Two screws on each pasta maker set the thickness of the dough, and each needs a knob that floury fingers can turn. That makes 6,000 knobs a year.

The screw is a standard M8 x 40 with a hexagon head, 13 mm across flats and 5.3 mm high. The knob must stay on it for good and turn it both ways. The worst case is adjustment against stiff dough, with 435 N along the screw. Taking 0.2 × 435 N × 8 mm, that is about 0.7 N m. The knob also gets pulled when the user backs the screw off.

The screw enters the front of the machine horizontally. With the screw fully in, the underside of its head is still 15 mm from the machine's front face, and the knob must not touch that face. It is wiped dry and sees flour but no heat.

0.7 N m is easy for fingers on a radius of 17 mm: about 40 N at the rim. So the knob is 34.5 mm across, with six round lobes that give a hold through flour.

I mould it in red ABS directly over the screw's head. The hexagon takes the torque. The plastic also reaches 2.5 mm under the head, so the knob cannot be pulled off, and it still stays more than 12 mm from the machine's face. No glue or second fastener is needed.

A solid knob would be over 10 mm thick and would sink as it cools. It is therefore cored from behind to a 2.5 mm skin, with an 18 mm boss left around the head. Draft is 1 degree, and the front edge is rounded by 1.2 mm for the fingers.

The part in CadQuery (millimetres):

```python
"""Gap knob. The origin is on the screw's axis at the underside of its head; z points forward, away from the machine."""

from math import atan2, cos, degrees, hypot, radians, sin, sqrt
import cadquery as cq

GAP_SCREW_L = 40
LOBES = 6
GAP_KNOB_D = 34.5
KNOB_WALL = 2.5
GAP_HEAD = 5.3
KNOB_BOSS = 18


def turned(profile):
    """A solid of revolution about z, through points (radius, z)."""
    return cq.Workplane("XZ").polyline(profile).close().revolve(360, (0, 0, 0), (0, 1, 0))


def polar(radius, angle):
    return (radius * cos(radians(angle)), radius * sin(radians(angle)))


def lobes(d):
    """The outline of the knob: round lobes, with the notches between them filleted."""
    ring, lobe, notch = 0.3 * d, 0.2 * d, 0.04 * d
    step = 360 / LOBES
    half = radians(step / 2)

    # centre of a notch's fillet, and the point where it touches the lobe on +x
    centre = ring * cos(half) + sqrt((lobe + notch) ** 2 - (ring * sin(half)) ** 2)
    share = lobe / (lobe + notch)
    x = ring + (centre * cos(half) - ring) * share
    y = centre * sin(half) * share
    touch, angle = hypot(x, y), degrees(atan2(y, x))

    star = cq.Workplane("XY").moveTo(*polar(touch, -angle))
    for i in range(LOBES):
        a = i * step
        star = star.threePointArc(polar(ring + lobe, a), polar(touch, a + angle))
        star = star.threePointArc(polar(centre - notch, a + step / 2), polar(touch, a + step - angle))
    return star.close()


def knob_outside(d, head):
    return (
        lobes(d)
        .extrude(head + 2 * KNOB_WALL, taper=1)
        .faces(">Z")
        .edges()
        .fillet(0.035 * d)
        .translate((0, 0, -KNOB_WALL))
    )


def hexagon(flats, height):
    head = cq.Workplane("XY").polygon(6, flats / cos(radians(30))).extrude(height)
    return head.intersect(
        turned([(0, 0), (0.48 * flats, 0), (0.6 * flats, 0.07 * flats), (0.6 * flats, height - 0.07 * flats), (0.48 * flats, height), (0, height)])
    )


def screw(head, d, length):
    return head.union(cq.Workplane("XY").circle(d / 2).extrude(-length))


def make_gap_screw():
    return screw(hexagon(13, GAP_HEAD), 8, GAP_SCREW_L)


inside = (
    lobes(GAP_KNOB_D)
    .offset2D(-KNOB_WALL)
    .extrude(GAP_HEAD + KNOB_WALL, taper=1)
    .translate((0, 0, -KNOB_WALL))
)

# the boss narrows downwards from the roof of the knob
boss = (
    cq.Workplane("XY")
    .circle(KNOB_BOSS / 2)
    .extrude(GAP_HEAD + KNOB_WALL, taper=1)
    .mirror("XY")
    .translate((0, 0, GAP_HEAD))
)

knob = (
    knob_outside(GAP_KNOB_D, GAP_HEAD)
    .cut(inside)
    .union(boss)
    .cut(make_gap_screw())
)

result = knob
```
